A robot's base motor stands beside a hollow reducer and drives it through one pair of spur gears. The larger gear is wanted, 300 a year.

Heights are from the face of the reducer's input, upward.

- Pinion: 24 teeth, module 2, 20°, axis 102 mm away, teeth from −1.5 to 19.5. Its peak torque is 23 N m at up to 3000 rpm.
- Reduction: 3.25.
- The input has a 74 mm spigot 4 mm high, a flange of 112 and six M6 threads on 98.
- A ball bearing, 75 × 95 × 10, holds the gear down from above. Its inner ring sits from 21 to 31.
- A fixed cable sleeve of 65 passes through the middle.
- The gear runs in grease, and must come off its spigot without levers.

The ratio gives 3.25 × 24 = 78 teeth, and the two wheels then fit the 102 mm centre distance exactly. An 18 mm face stays 1.5 mm inside the pinion's teeth at each end.

The tooth force is 23/0.024 = 960 N, or roughly 960/(18 × 2 × 0.43) = 62 MPa at the root. Wear matters more than bending, so the gear is 16MnCr5, turned, hobbed and case-hardened. The bearing seat and the 74 mm pilot are ground afterwards, since hardening distorts them.

The pilot is 5 mm deep, so the 4 mm spigot never bottoms. A 3 mm shoulder lifts the bearing clear of the teeth and screw heads. The 68 mm bore leaves 1.5 mm all round the sleeve. The six M6 heads are sunk 7 mm, and two M6 threads take the screws that jack the gear off.

The model, in CadQuery:

```python
"""Centre gear."""

import math
import cadquery as cq


def polar(radius, angle, centre=(0, 0)):
    return centre[0] + radius * math.cos(math.radians(angle)), centre[1] + radius * math.sin(math.radians(angle))


def ring(count, circle, start=0, centre=(0, 0)):
    """Even places on a bolt circle."""
    return [polar(circle / 2, start + 360 * k / count, centre) for k in range(count)]


LEAD_IN = 0.6
CLEAR = {3: 3.4, 4: 4.5, 5: 5.5, 6: 6.6, 8: 9, 10: 11, 12: 13.5}  # ISO 273
HEAD = {3: 5.5, 4: 7, 5: 8.5, 6: 10, 8: 13, 10: 16, 12: 18}  # ISO 4762

GEAR_BEARING = (75, 95, 10)
MODULE = 2
GEAR_TEETH = 78
BACKLASH = 0.16
GEAR_W = 18
GEAR_SHOULDER = 3
GEAR_BORE = 68
GEAR_PILOT = 74
GEAR_PILOT_L = 5
GEAR_SPOTS = ring(6, 98)
GEAR_JACK_SPOTS = ring(2, 104, 90)  # for the screws that lift it off its pilot


def toothed(teeth):
    """The outline of an involute wheel, pressure angle 20 degrees, with a tooth on +x."""
    pitch = MODULE * teeth / 2
    base, tip, root = pitch * math.cos(math.radians(20)), pitch + MODULE, pitch - 1.25 * MODULE

    def half_angle(r):
        roll = math.acos(min(base / r, 1))
        return math.degrees((math.pi * MODULE / 2 - BACKLASH / 2) / (2 * pitch) + math.tan(math.radians(20)) - math.radians(20) - math.tan(roll) + roll)

    radii = [root + (tip - root) * k / 5 for k in range(6)]
    wheel = cq.Workplane("XY").moveTo(*polar(root, -half_angle(root)))
    for k in range(teeth):
        at = 360 * k / teeth
        up, down = [[polar(r, at + side * half_angle(r)) for r in radii] for side in (-1, 1)]
        wheel = (
            wheel.spline(up[1:], includeCurrent=True)
            .threePointArc(polar(tip, at), down[-1])
            .spline(down[-2::-1], includeCurrent=True)
            .threePointArc(polar(root, at + 180 / teeth), polar(root, at + 360 / teeth - half_angle(root)))
        )
    return wheel.close()


GEAR_HUB = GEAR_BEARING[0] / 2 + 0.01

# wheel, shoulder and bearing seat
gear = (
    toothed(GEAR_TEETH).extrude(GEAR_W)
    .faces(">Z").workplane().circle(GEAR_HUB + 3.5).extrude(GEAR_SHOULDER)
    .faces(">Z").workplane().circle(GEAR_HUB).extrude(GEAR_BEARING[2])
)

# bore and pilot, with their lead-ins
gear = (
    gear.faces(">Z").workplane().hole(GEAR_BORE)
    .faces("<Z").workplane().hole(GEAR_PILOT, GEAR_PILOT_L)
    .faces(">Z").edges().chamfer(LEAD_IN)
    .faces("<Z").edges(cq.selectors.RadiusNthSelector(0)).chamfer(LEAD_IN)
)

# screw holes, from the wheel's upper face
gear = (
    gear.copyWorkplane(cq.Workplane("XY", origin=(0, 0, GEAR_W)))
    .pushPoints(GEAR_SPOTS).cboreHole(CLEAR[6], HEAD[6] + 1, 7)
    .copyWorkplane(cq.Workplane("XY", origin=(0, 0, GEAR_W)))
    .pushPoints(GEAR_JACK_SPOTS).hole(6)
)

result = gear
```
